This piece closes the underside of a 40x20 mm servo, cools its circuit board and holds the lead's exit. Measure from its underside, z = 0, and the case's centre.

The middle case begins at z = 4.2. It has an oval mouth, R8.9 about x = ±10.1 and 1.2 deep, with a rebate for a 0.5 mm seal cord. M2x6 screws at (±17.8, ±7.8) must enter it by 3.8 mm; their heads are 1.3 high.

The board lies from z = 3 to 4 and x = -15.4 to 18, within 7.9 mm of the centre line. A heat pad, 10x11x1.5, sits at x = 8.1 with its top at z = 2.3. The lead leaves at -x, z = 2.4, in a rubber grommet with a neck 5.2x2.6 and 3.5 long.

Learners see the board from -y, between x = -8 and 15. Without that opening the cover must be watertight. Make 3,000 a year.

Heat from the pad decides the material: aluminium 6061-T6, milled and black anodised. The inside is a tray of R8.1, which clears the board by 0.2 mm, with a floor 1.1 mm thick. The pad lies in a shallow seat at z = 0.8, so it can't slide and its top comes to 2.3.

A spigot of R8.88 stands 1 mm above the seam. The mouth is 1.2 mm deep, so the seam closes on its flat faces and the spigot never bottoms. The cord lies round the spigot.

Screw heads seat at z = 2, in corner pockets that sink them 0.7 mm. The tray ends square at x = -16.5, which leaves a 3.5 mm wall for the grommet. Its hole is 5 x 2.4 mm and squeezes the neck by 0.1 mm all round.

The window is cut last, with its sill at z = 1.3, just above the floor. Skipping that cut leaves the watertight cover.

CAD program (OpenSCAD, mm):

```openscad
// Bottom cover.

$fn = 96;
eps = 0.01;

LENGTH = 40;
WIDTH = 20;
CORNER_R = 1.5;
LOWER_SEAM = 4.2;
UPPER_SEAM = 24;
OVAL_X = 10.1;  // centres of the round ends of every room
SPIGOT_R = 8.88;
LEAD_IN = 0.2;
SCREW_X = 17.8;
SCREW_Y = 7.8;
SCREW_HOLE = 2.2;
SCREW_RECESS_R = 2.2;
CORNERS = [for (i = [-1, 1], j = [-1, 1]) [i * SCREW_X, j * SCREW_Y]];
WINDOW_X0 = -8.2;
WINDOW_X1 = 15.5;
WINDOW_Z = 1.3;
WINDOW_R = 4;
WINDOW_TRAY_Y = -7.4;
FLOOR_Z = 1.1;
BASE_CHAMFER = 0.4;
BOTTOM_SEAT_Z = 2;
LOWER_SPIGOT_H = 1;
TRAY_R = 8.1;
TRAY_END_X = -16.5;
TRAY_LEAD_IN = 0.3;
INSIDE_R = 1.6;  // upright inside corners
PAD_X = 8.1;
PAD_L = 10;
PAD_W = 11;
PAD_SEAT_Z = 0.8;
PAD_PLAY = 0.1;
LEAD_Z = 2.4;
LEAD_HOLE_W = 5;
LEAD_HOLE_H = 2.4;

TOP = LOWER_SEAM + LOWER_SPIGOT_H;

module level(z) {
    translate([0, 0, z]) children();
}

module rounded_rectangle(length, width, r) {
    offset(r = r) square([length - 2 * r, width - 2 * r], center = true);
}

module case_outline() {
    rounded_rectangle(LENGTH, WIDTH, CORNER_R);
}

// The plan of a room.
module oval(radius) {
    hull()
        for (x = [-OVAL_X, OVAL_X])
            translate([x, 0]) circle(radius);
}

// The plan of the tray, cut square at the lead's end.
module tray_plan() {
    offset(r = INSIDE_R) offset(delta = -INSIDE_R)
        intersection() {
            oval(TRAY_R);
            translate([TRAY_END_X, -WIDTH / 2]) square([LENGTH, WIDTH]);
        }
}

// Open pockets for the screw heads, round at their inner corner.
module screw_recesses() {
    for (c = CORNERS)
        translate([c.x + sign(c.x) * SCREW_RECESS_R, c.y + sign(c.y) * SCREW_RECESS_R])
            rounded_rectangle(4 * SCREW_RECESS_R, 4 * SCREW_RECESS_R, SCREW_RECESS_R);
}

module pad_seat() {
    translate([PAD_X, 0])
        rounded_rectangle(PAD_L + 2 * PAD_PLAY, PAD_W + 2 * PAD_PLAY, INSIDE_R + PAD_PLAY);
}

// The display window as seen from the front, open past the top of the cover.
module window() {
    hull() {
        for (x = [WINDOW_X0 + WINDOW_R, WINDOW_X1 - WINDOW_R])
            translate([x, WINDOW_Z + WINDOW_R]) circle(WINDOW_R);
        translate([WINDOW_X0, UPPER_SEAM - 1]) square([WINDOW_X1 - WINDOW_X0, 1]);
    }
}

module base() {
    hull() {
        linear_extrude(eps) offset(delta = -BASE_CHAMFER) case_outline();
        level(BASE_CHAMFER) linear_extrude(LOWER_SEAM - BASE_CHAMFER) case_outline();
    }
}

module spigot() {
    hull() {
        level(FLOOR_Z) linear_extrude(TOP - LEAD_IN - FLOOR_Z) oval(SPIGOT_R);
        level(TOP - eps) linear_extrude(eps) oval(SPIGOT_R - LEAD_IN);
    }
}

// tray, with a lead-in for the board
module tray() {
    level(FLOOR_Z) linear_extrude(LOWER_SEAM + LOWER_SPIGOT_H) tray_plan();
    hull() {
        level(TOP - TRAY_LEAD_IN - eps) linear_extrude(eps) tray_plan();
        level(TOP + eps) linear_extrude(eps) offset(delta = TRAY_LEAD_IN + eps) tray_plan();
    }
}

module lead_hole() {
    translate([TRAY_END_X + eps, 0, LEAD_Z])
        rotate([0, -90, 0])
            linear_extrude(LENGTH)
                hull()
                    for (j = [-1, 1])
                        translate([0, j * (LEAD_HOLE_W - LEAD_HOLE_H) / 2])
                            circle(d = LEAD_HOLE_H);
}

difference() {
    union() {
        base();
        spigot();
    }
    tray();
    level(PAD_SEAT_Z) linear_extrude(FLOOR_Z) pad_seat();
    level(-eps) linear_extrude(BOTTOM_SEAT_Z + eps) screw_recesses();
    for (c = CORNERS)
        translate([c.x, c.y, -eps]) cylinder(d = SCREW_HOLE, h = LOWER_SEAM + 2 * eps);
    lead_hole();
    translate([0, WINDOW_TRAY_Y, 0])
        rotate([90, 0, 0])
            linear_extrude(WIDTH) window();
}
```
